The lid of a centrifuge rotor is drawn down by an aluminium knob. This part sits in the knob and engages a steel post on the rotor. Heights are from the shoulder inside the knob.

- Knob: a 17 mm hole above the shoulder, 5.5 mm deep, open at the top; a 15 mm bore below it.
- Post, when the lid is shut: top face at −1, M10 × 1.5 thread with a countersink 11.5 mm across, full thread down to about −9.
- The lid must come free after four turns.
- Pull reaches 2 kN and torque 3 N m, which must pass from the knob without slip.
- No liquid should drip through the knob's centre.
- Used many times a day, greased; autoclaved at 121 °C.
- 1,000 a year.

Daily use on a steel thread asks for a hard, rustproof screw. It is turned from 17-4PH bar, bought aged to about 33 HRC, and blackened.

The screw is solid, so it closes the knob's centre. Its head is 3 mm thick and rests on the knob's shoulder, which takes the 2 kN pull. A straight knurl, 17.04 mm across in the 17 mm hole, passes the torque. Only this press fit holds the screw when unscrewing draws the lid up, so that needs a test.

The tip reaches −8.75 with a 1 mm chamfer. The post's thread begins at −1.75, so the screw leaves it after 6 mm, or four turns. Under the head a relief, 8 mm across and 2.5 mm long, lets the post's top threads run past. There 2,000 N over 50 mm² gives 40 MPa.

The head's top is dished, 15 mm across and 2 mm deep. That leaves 1.5 mm at the relief's edge: 2,000 / (π × 8 × 1.5) = 53 MPa of shear, plus bending, which needs a pull test.

CAD program (FreeCAD, mm):

```python
"""Lid screw. Heights here are from the rotor's foot with the lid shut; the knob's shoulder is at HEAD_Z = 54."""

import math
import FreeCAD as App
import Part
from FreeCAD import Vector

BREAK = 0.5
KNURL_FIT = 0.04
THREAD_CHAMFER = 1
NECK_Z = 56.5
KNOB_H = 11
KNOB_HOLE_D = 17
RECESS_DEPTH = 8.5
HEAD_SUNK, DIMPLE_D, DIMPLE_R = 2.5, 15, 15  # the screw's black head lies below the recess, and is dished to a sphere
SCREW_D = 10
SCREW_Z, HEAD_Z, SCREW_RELIEF_D, SCREW_RELIEF_W = 45.25, 54, 8, 2.5  # the relief lets the post's thread run past the screw's
WASHER_T = 0.5
KNOB_Z = NECK_Z + WASHER_T
RECESS_Z = KNOB_Z + KNOB_H - RECESS_DEPTH
HEAD_TOP, DIMPLE_DEPTH = RECESS_Z - HEAD_SUNK, DIMPLE_R - math.sqrt(DIMPLE_R ** 2 - DIMPLE_D ** 2 / 4)


def half_section(corners):
    """A face to revolve, from corners (r, z)."""
    points = [Vector(r, 0, z) for r, z in corners]
    return Part.Face(Part.makePolygon(points + points[:1]))


def chamfered(r, z0, z1, size):
    return [(r - size, z0), (r, z0 + size), (r, z1 - size), (r - size, z1)]


SCREW_SHANK = [(SCREW_D / 2 - THREAD_CHAMFER, SCREW_Z), (SCREW_D / 2, SCREW_Z + THREAD_CHAMFER)]
SCREW_RELIEF = [(SCREW_D / 2, HEAD_Z - SCREW_RELIEF_W), (SCREW_RELIEF_D / 2, HEAD_Z - SCREW_RELIEF_W), (SCREW_RELIEF_D / 2, HEAD_Z)]
SCREW_HEAD = chamfered((KNOB_HOLE_D + KNURL_FIT) / 2, HEAD_Z, HEAD_TOP, BREAK / 2)  # straight-knurled; it pulls on the knob's shoulder

section = half_section([(0, SCREW_Z), *SCREW_SHANK, *SCREW_RELIEF, *SCREW_HEAD, (0, HEAD_TOP)])
screw = section.revolve(Vector(0, 0, 0), Vector(0, 0, 1), 360)
screw = screw.cut(Part.makeSphere(DIMPLE_R, Vector(0, 0, HEAD_TOP - DIMPLE_DEPTH + DIMPLE_R)))

result = screw
Part.show(result)
```
